The handle of this switch is under the case and its spring mechanism is at the top. One shaft joins them.

- Two hubs, one at each end, turn in the frame. Their outer faces are 502 mm apart; the bores are reamed to whichever stock size this part takes.
- Each hub is fixed by a 5 mm spring pin across the shaft, 237.5 mm from the midpoint between the hubs. The two pins stand at right angles.
- The shaft also centres a 5 mm handle plate outside the lower hub and a 2 mm pointer outside the upper one.
- Between the hubs it runs inside an insulating tube with a 14.4 mm bore, which must turn freely on it.
- Between the tube and the upper hub, two 5 mm toggle plates with 14.25 mm bores turn on it. The switch's spring, of 5 mm wire and 33 mm outside, presses them against it 28 mm from the middle of the upper frame plate.
- Torque: 250 N on a 240 mm handle, passed from end to end if the contacts stick. Wind-up must then stay below 5.5 degrees, the tube's own twist and the blades' 0.9 degrees of play on it included: the drive meets stuck contacts 8 degrees before OFF, and the cover's lock lets go 2.5 degrees before OFF. The same force may hang on the handle.
- Indoors, no rust.
- 400 a year.

The torque is 250 N x 0.24 m = 60 N·m, and the tube limits the diameter, so I take the largest stock size that fits, 14 mm. The weakest section is at a pin hole. There the twist gives about 162 MPa, against roughly 195 MPa at yield in normalised C45. Hung on the handle, the same force bends the shaft to about 230 MPa at the lower hub, against 340. The spring bends it less: even 1600 N, about the most that such a spring can give, makes some 160 MPa.

Over the 475 mm between pins the shaft winds up about 5.5 degrees at full load. If the pull passes through the shaft alone, that uses up the whole limit before the tube has twisted at all, and a full pull on welded contacts can free the cover while the fuses are live. Thicker bar is not enough: at 16 mm the shaft still winds up 3.2 degrees, the tube with its glued sleeves twists 2 to 3 more if only the lowest pole sticks, and the blades' play adds 0.9, at least 6.1 in all. So the handle's end needs a dog of its own. I ask the designer of the plate that locks the cover for one 24 mm wide, 6 mm thick and 20 mm high, 62 mm from the shaft's axis. I ask the tube's designer for a 6 mm thick lever that reaches 75 mm from the axis, on the 22 mm of bare tube below the lowest sleeve. The two must meet 8 degrees before OFF, like the drive at the top. The pull then reaches the tube without passing through the shaft. With the farthest pole stuck, tube and play take at most 3.9 degrees, inside the 5.5, and the shaft stays at 14 mm. It must not go into a switch that lacks the dog or the lever.

It is sawn from bright bar to 513 mm, so it stands 5 mm past the lower hub and 6 mm past the upper, enough to centre both plates. After cross drilling it is centreless ground to 13.94 mm. The 0.06 mm below nominal leaves room for the zinc and for sliding the hubs on.

The part in build123d (millimetres):

```python
"""Shaft."""

from build123d import *

HALF = 250
MECH_T = 5
SHAFT = 14
PIN_Z = 237.5
SPRING_PIN = 5
SHAFT_D = SHAFT - 0.06
HUB_Z = HALF + 1
SHAFT_ENDS = (-HUB_Z - MECH_T, HUB_Z + MECH_T + 1)
LOW = (Align.CENTER, Align.CENTER, Align.MIN)


def holes(d, points, plane=Plane.XY, reach=600):
    """Holes square to the plane, as far as reach to both sides of it."""
    with Locations(plane), Locations(*points):
        Cylinder(d / 2, 2 * reach, mode=Mode.SUBTRACT)


with BuildPart() as piece:
    with Locations((0, 0, SHAFT_ENDS[0])):
        Cylinder(SHAFT_D / 2, SHAFT_ENDS[1] - SHAFT_ENDS[0], align=LOW)
    holes(SPRING_PIN, [(0, PIN_Z)], Plane.XZ)
    holes(SPRING_PIN, [(0, -PIN_Z)], Plane.YZ)

result = piece.part
```
